A worm gearmotor turns the drum of a litter box through this part, at 10 rpm in both directions and with up to 2.3 N m. It meshes with an acetal gear of 120 teeth, module 2.5, 15 mm wide, at 172.5 mm between centres. Measured along the shaft from the front plane, that gear spans 0.5 to 15.5; its moulded teeth taper by 0.6 degrees a face and are thinnest at the front. The shaft, 8 mm with a flat that leaves 7 over its last 12, comes from behind and ends at 10.7. A bracket with an 18 mm hole stands from 21 to 24, and the gearbox's nose at 24.7. The place is dry but dusty. Yearly need: 30,000.

The centre distance leaves 18 teeth. Their load is 2.3 / 0.0225 = 102 N, and 102 / (15 x 2.5 x 0.31) = 9 MPa at the root, which a plastic would stand.

The bore decides the material. Half the flat, 2.65 mm wide and 10 long, takes the torque, with 3 x 2300 / (10.1 x 2.65²) = 97 MPa at its edge. Acetal yields at about 65, so I take die-cast zinc, which comes out with finished teeth and bore.

Teeth 16 wide cover the gear with half a millimetre to spare at each end. Their draft runs against the gear's, so that the flanks meet over the whole width. Behind a 2.4 mm web the body is hollow, with six ribs, so that the casting has even walls. The 16 mm hub runs back to 22.3, into the bracket's hole. The shaft stops on the bore's floor, and an M3 set screw bears on its flat. It sits at 19, between teeth and bracket, where a key reaches it. Its tapped hole is the only machining.

The model, in CadQuery:

```python
"""Pinion."""

import math
import cadquery as cq

WALL = 2.4  # web, bore's floor and the wall round the hub's front pocket
DRAFT, FINE_DRAFT = 1, 0.6  # degrees: hub; teeth and bore
MODULE = 2.5
PINION_TEETH = 18
BACKLASH = 0.5
PINION_Y, PINION_W, HUB_D, HUB_L, SET_SCREW_Z = 200, 16, 16, 22.3, 19
BRACKET_Y = 221
MOTOR_PAD = 4.7
SHAFT_D, SHAFT_FLAT, SHAFT_OUT = 8, 7, 15


def sin(angle):
    return math.sin(math.radians(angle))


def cos(angle):
    return math.cos(math.radians(angle))


def tan(angle):
    return math.tan(math.radians(angle))


def polar(radius, angle):
    return radius * cos(angle), radius * sin(angle)


SIDES = (-1, 1)
SHAFT_END = BRACKET_Y + MOTOR_PAD - SHAFT_OUT - PINION_Y  # on the pinion


def peg(d, root, tip, draft=DRAFT):
    """A drafted round post along z, d across at its tip."""
    length = abs(tip - root)
    return cq.Solid.makeCone(d / 2 + length * tan(draft), d / 2, length, cq.Vector(0, 0, root), cq.Vector(0, 0, tip - root))


def tooth_outline(teeth, z, slim):
    """Involute teeth of 20 degrees as arcs, all faces set back by slim."""
    pitch_r = MODULE * teeth / 2
    involute = lambda r: math.degrees(math.tan(a := math.acos(min(pitch_r * cos(20) / r, 1))) - a)
    half = lambda r: math.degrees((math.pi * MODULE / 4 - BACKLASH / 8 - 1.1 * slim) / pitch_r) + involute(pitch_r) - involute(r)
    radii = [pitch_r - 1.25 * MODULE - slim, pitch_r, pitch_r + MODULE - slim]
    outline = cq.Workplane("XY", origin=(0, 0, z))
    for k in range(teeth):
        turn = 360 * k / teeth
        rise, fall = ([polar(r, turn + side * half(r)) for r in radii] for side in SIDES)
        outline = outline.lineTo(*rise[0]) if k else outline.moveTo(*rise[0])
        outline = outline.threePointArc(rise[1], rise[2]).lineTo(*fall[2]).threePointArc(fall[1], fall[0])
    return outline.close().val()


def toothed(teeth, root, tip):
    return cq.Solid.makeLoft([tooth_outline(teeth, root, 0), tooth_outline(teeth, tip, abs(tip - root) * tan(FINE_DRAFT))], True)


def bore_outline(z, grow):
    """The shaft's D with its clearance, all sides set out by grow."""
    r = SHAFT_D / 2 + 0.03 + grow
    flat = SHAFT_FLAT - SHAFT_D / 2 + 0.03 + grow
    y = math.sqrt(r**2 - flat**2)
    return cq.Workplane("XY", origin=(0, 0, z)).moveTo(flat, y).threePointArc((-r, 0), (flat, -y)).close().val()


def hub_pocket():
    return peg(HUB_D - 2 * WALL, -1, SHAFT_END - WALL, 2)


def pinion_casting():
    rim_r = MODULE * (PINION_TEETH / 2 - 1.25) - 2
    room = cq.Workplane(obj=peg(2 * rim_r - 1, PINION_W + 1, WALL, 2))
    rib = cq.Workplane("XY").rect(40, 2.4).extrude(PINION_W - 3, taper=2)
    for turn in (30, 90, 150):
        room = room.cut(rib.rotate((0, 0, 0), (0, 0, 1), turn))
    # it slides on the 8 mm D shaft, down to the bore's floor
    bore = cq.Solid.makeLoft([bore_outline(SHAFT_END, 0), bore_outline(SHAFT_END + HUB_L, HUB_L * tan(FINE_DRAFT))], True)
    lead_in = cq.Solid.makeCone(SHAFT_FLAT - SHAFT_D / 2, SHAFT_D / 2 + 0.5, 1.5, cq.Vector(0, 0, HUB_L - 1.5))
    return (
        cq.Workplane(obj=toothed(PINION_TEETH, 0, PINION_W))
        .cut(room)
        .union(cq.Workplane(obj=peg(HUB_D, 1, HUB_L)))
        .cut(cq.Workplane(obj=bore))
        .cut(cq.Workplane(obj=hub_pocket()))
        .cut(cq.Workplane(obj=lead_in))
    )


set_screw = cq.Workplane("YZ", origin=(1, 0, SET_SCREW_Z)).circle(1.5).extrude(HUB_D - 2)  # M3, on to the shaft's flat

result = pinion_casting().cut(set_screw)
```
